A control box's door should stop at 110 degrees and not swing against the cart. A link between door and box is to do this.

- On the door it turns on a shoulder screw: shoulder 7 mm across and 2.5 mm long, under a head of 11 mm.
- On the box a fixed, upright 8 mm peg guides it.
- From screw to peg it is 155.5 mm with the door shut and 274 mm at 110 degrees.
- The door must shut fully, without the link holding it off.
- With the door shut, the box's wall is 340 mm from the screw, along the link.
- Pull at the stop: 600 N, from 100 N on the door's handle.
- It moves by hand, a few times a day, in dry air inside the box.
- One per cart, 120 a year.

The distance between screw and peg grows by 118.5 mm as the door opens, so the link needs a slot, and the end of the slot is the stop. A flat strip does it: DC01 sheet, laser cut and zinc plated, because paint would rub off where it slides.

The strip is 2 mm thick, which leaves 0.5 mm of play under the screw's head. A 7.2 mm hole turns on the 7 mm shoulder. The slot is 9 mm wide for the 8 mm peg. Its outer end stops the peg at 274 mm. Its inner end lies 4.5 mm beyond the peg's place with the door shut, so the latch closes the door and not the link.

With a width of 18 mm, 4.5 mm remains on each side of the slot. At 600 N these two sides carry 600 / (2 x 4.5 x 2) = 33 MPa. Beyond the slot's end 8.5 mm is left. The strip reaches about 287 mm from the screw, well short of the wall.

The part in build123d (millimetres):

```python
"""Door stay."""

from build123d import *

CLEAR = {3: 3.2, 4: 4.5, 5: 5.5, 6: 6.6, 8: 9, 10: 11, 12: 13.5, 16: 17.5, 20: 22}  # clearance holes by thread
LENGTH = 3000
PLATE = 10
BEAM_W = 65
BAY = 440
CASTER_BAY = -1070
BOX_W = 400
SHEET = 2
BOX_BACK = CASTER_BAY - BAY / 2 - BEAM_W - PLATE
DOOR_FRONT = LENGTH / 2 + 30
DOOR_FACE = DOOR_FRONT + BOX_BACK
HINGE_D = 10
HINGE_PLAY = 1
DOOR_SWING = 110
HINGE_AT = (-(BOX_W + HINGE_D) / 2 - HINGE_PLAY, 0, DOOR_FACE - HINGE_D / 2)  # at the door's front edge
STAY_PIVOT = (-130, DOOR_FACE - 12)
STAY_PEG = (20, 112)
STAY_W = 18
STAY_PLAY = 0.2
STAY_SHOULDER = 7


def stay_reach(angle):
    """From the stay's pivot to its peg, with the door open by the angle."""
    hinge = Vector(HINGE_AT[0], HINGE_AT[2])
    return Vector(STAY_PEG) - hinge - (Vector(STAY_PIVOT) - hinge).rotate(Axis.Z, angle)


shut, wide = stay_reach(0).length - 4, stay_reach(DOOR_SWING).length - (CLEAR[8] - 8) / 2
with BuildPart() as stay:  # the end of its slot stops the door
    with BuildSketch():
        with Locations(((wide + 4) / 2, 0)):
            SlotCenterToCenter(wide + 4, STAY_W)
        with Locations(((shut + wide) / 2, 0)):
            SlotCenterToCenter(wide - shut, CLEAR[8], mode=Mode.SUBTRACT)
    extrude(amount=SHEET)
    Hole(STAY_SHOULDER / 2 + STAY_PLAY / 2)

result = stay.part
```
